Three optical forks tell a vertical lift where its carriage is: lower limit, home and upper limit. This part rides on the carriage and interrupts their beams. Positions are from the lower of two M3 threads in the carriage's upright front face, with the carriage at home.

- The second thread is 12 mm above the first.
- The beams lie at -7 mm (lower limit), +18 mm (home) and +184 mm (upper limit).
- Home is the point where the home beam is just reached. Each limit must trip 1 mm beyond the 165 mm stroke.
- The forks' slots open towards the threads. They begin 11.3 mm to the side and end at 19.3 mm. Each is 3.2 mm wide, centred 0.5 mm in front of the carriage's face.
- On the other side runs a bellows, 46 mm across, centred 31 mm from the threads and 8 mm in front of the face.
- Speed 50 mm/s, in room air, near greased parts. No load but its own weight.
- 200 a year; the forks can be adjusted by 2 mm.

One flat blade can serve all three forks, because only its upper and lower edges do the switching. It reaches from -6 to +18 mm. The upper edge stands in the home beam at home and meets the upper limit after 184 - 18 = 166 mm. The lower edge meets its limit after 1 mm of travel downwards. The height of 24 mm therefore follows from the beams.

I cut it by laser from 1 mm 304 sheet. There is no fold, so the distance between the edges depends on the cut alone. Flat against the carriage, the sheet runs in the middle of the slots with 1.1 mm on each side.

Sideways it extends 17.5 mm from the screws. That puts it 6.2 mm into the slots and leaves 1.8 mm to their floor. Towards the bellows it ends 4.5 mm past the screws' centres, which keeps it over 4 mm clear.

The two holes are 3.4 mm for M3. The blade is blackened, since bright steel could throw light back into the forks.

The part in CadQuery (millimetres):

```python
"""Flag, lying flat: y is up, and z = 0 is the face on the carriage.

The origin is on the screws' line at the lower edge, 6 mm below the lower thread; the forks are towards -x.
FLAG_X and FLAG_SCREW_X are counted from the bellows' axis, FLAG_SCREW_Z from the lower edge.
"""

import cadquery as cq

CLEAR = {2: 2.4, 3: 3.4, 4: 4.5, 5: 5.5}
SHEET = 1
FLAG_X = (-48.5, -26.5)
FLAG_H = 24
FLAG_SCREW_X = -31
FLAG_SCREW_Z = (6, 18)

flag = (
    cq.Workplane("XY", origin=(FLAG_X[0] - FLAG_SCREW_X, 0, 0))
    .box(FLAG_X[1] - FLAG_X[0], FLAG_H, SHEET, centered=False)
    .edges("|Z")
    .fillet(0.5)
    .faces(">Z")
    .workplane(origin=(0, 0, 0))
    .pushPoints([(0, z) for z in FLAG_SCREW_Z])
    .hole(CLEAR[3])
)

result = flag
```
